- Job: join a welding robot's last reducer to any standard tool.
- Tool side: ISO 9409-1-50-4-M6, which means 63 mm outside, a 31.5 mm pilot bore, four M6 threads and a 6 mm pin hole on a 50 mm circle.
- Datum: the tool face. The reducer's turning face lies 16 mm behind it and is 52 mm across, with eight M4 threads on a 23 mm circle. Its middle is open, 14.9 mm across, and the reducer's input shaft turns in it and ends 1 mm below the face.
- Round it the reducer's fixed case ends 20 mm behind the datum and must not be touched.
- Load: 6 kg centred 200 mm ahead of the face and 100 mm off the axis, doubled for acceleration: 28 N m at the reducer's face. It turns at up to 700°/s.
- Tools are changed often, amid spatter.
- 200 a year.

Both neighbours are round and share an axis, so this is a turned disc. C45 keeps its threads and pilot through many tool changes, where aluminium would wear. It is blackened, since paint would spoil the fits.

The M4 screws have to disappear below the tool face. I sink the pilot bore 11 mm deep and put them on its floor. Their heads reach 15 mm from the axis, inside the bore's 15.75, and grip 5 mm of steel; M4 x 10 screws then enter the reducer by 5 mm. The heads are 4 mm high, which leaves 7 mm of the bore for a tool's spigot, where about 6 is common. A bore 9 mm deep would leave only 5, and keep such a tool 1 mm off the face. At 28 N m each screw sees 4M/nD = 4 x 28 / (8 x 0.023), about 610 N.

A 3 mm deep recess in the back centres the flange on the reducer's 52 mm face. The rim round it ends 19 mm behind the datum, 1 mm clear of the fixed case.

The M6 threads are 10 mm deep and blind: drill and tip leave 2 mm of floor toward the reducer. A 4 mm gauge hole in the rim marks the zero position.

The pilot's floor, 5 mm thick, is closed in the middle. A 12 mm bore through it would lead into the reducer's open middle, so with the tool off, spatter could reach the input shaft and the gap round it. Nothing has to pass there, and the shaft's end turns 1 mm clear of the floor.

The model, in OpenSCAD:

```openscad
// Tool flange. It lies along x, with the origin at the wrist's centre: the tool face is at x = 94 and looks toward +x.

$fn = 96;
eps = 0.01;

PITCH_M6 = 1;  // ISO 261, coarse
CLEAR_M4 = 4.5;  // ISO 273, medium
DRILL_POINT = 140;

FLANGE_OUT = 94;

// strain wave reducer, shaft unit 17
REDUCER_OUT = 20;
REDUCER_OUTPUT = 52;
REDUCER_OUT_PCD = 23;
REDUCER_OUT_COUNT = 8;
SEAT_6 = 58;
OUTPUT_6_X = SEAT_6 + REDUCER_OUT;

// ISO 9409-1-50-4-M6; the pilot bore holds the M4 heads and a 7 mm spigot
TOOL_FLANGE_D = 63;
TOOL_FLANGE_BACK = 75;
TOOL_FLANGE_PILOT = 31.5;
TOOL_FLANGE_PILOT_H = 11;
TOOL_FLANGE_PCD = 50;

TOOL_SCREW = 6;
TOOL_SCREW_DEPTH = 10;
TOOL_PIN = 6;
TOOL_PIN_DEPTH = 8;
MARK = 4;
MARK_DEPTH = 4;
REAMER_RUN = 0.6;  // how far a reamed hole is drilled past its depth

// Puts z along the flange's own axis, x along y and y along z.
module along() {
    rotate([90, 0, 90]) children();
}

// The points of a bolt circle.
module ring(d, count, start = 0) {
    for (k = [0 : count - 1])
        rotate(start + 360 * k / count) translate([d / 2, 0, 0]) children();
}

// A blind hole down from z = 0, with the drill's point below its depth.
module drilled(d, depth) {
    rotate_extrude()
        polygon([
            [0, eps], [d / 2, eps], [d / 2, -depth],
            [0, -depth - d / 2 / tan(DRILL_POINT / 2)]
        ]);
}

// A blind tapped hole, drilled three pitches past its thread.
module tapped(d, depth, pitch) {
    drilled(d - pitch, depth + 3 * pitch);
    translate([0, 0, -depth]) cylinder(d = d, h = depth + eps);
}

// A bore down from z = 0, with a lead-in chamfer.
module seat(d, depth, lead = 0.5) {
    rotate_extrude()
        polygon([
            [0, 1], [d / 2 + lead, 1], [d / 2 + lead, 0],
            [d / 2, -lead], [d / 2, -depth], [0, -depth]
        ]);
}

module flange_outside() {
    rotate_extrude()
        polygon([
            [0, TOOL_FLANGE_BACK],
            [TOOL_FLANGE_D / 2 - 0.5, TOOL_FLANGE_BACK],
            [TOOL_FLANGE_D / 2, TOOL_FLANGE_BACK + 0.5],
            [TOOL_FLANGE_D / 2, FLANGE_OUT - 1],
            [TOOL_FLANGE_D / 2 - 1, FLANGE_OUT],
            [0, FLANGE_OUT]
        ]);
}

// the floor between them keeps spatter out of the reducer
module flange_seats() {
    translate([0, 0, FLANGE_OUT])
        seat(TOOL_FLANGE_PILOT, TOOL_FLANGE_PILOT_H);
    translate([0, 0, TOOL_FLANGE_BACK]) mirror([0, 0, 1])
        seat(REDUCER_OUTPUT, OUTPUT_6_X - TOOL_FLANGE_BACK);
}

module flange_screws() {
    floor_h = FLANGE_OUT - TOOL_FLANGE_PILOT_H - OUTPUT_6_X;
    translate([0, 0, OUTPUT_6_X - 0.2])
        ring(REDUCER_OUT_PCD, REDUCER_OUT_COUNT)
            cylinder(d = CLEAR_M4, h = floor_h + 0.4);
}

module tool_holes() {
    translate([0, 0, FLANGE_OUT]) {
        ring(TOOL_FLANGE_PCD, 4, 45)
            tapped(TOOL_SCREW, TOOL_SCREW_DEPTH, PITCH_M6);
        translate([0, TOOL_FLANGE_PCD / 2, 0])
            drilled(TOOL_PIN, TOOL_PIN_DEPTH + REAMER_RUN);
    }
}

// A zero mark. Each joint has one on either side; a gauge with two pins enters both only where the axis is mastered.
module flange_mark() {
    translate([FLANGE_OUT - 10, 0, -TOOL_FLANGE_D / 2]) rotate([180, 0, 0])
        drilled(MARK, MARK_DEPTH + REAMER_RUN);
}

difference() {
    along() flange_outside();
    along() flange_seats();
    along() flange_screws();
    along() tool_holes();
    flange_mark();
}
```
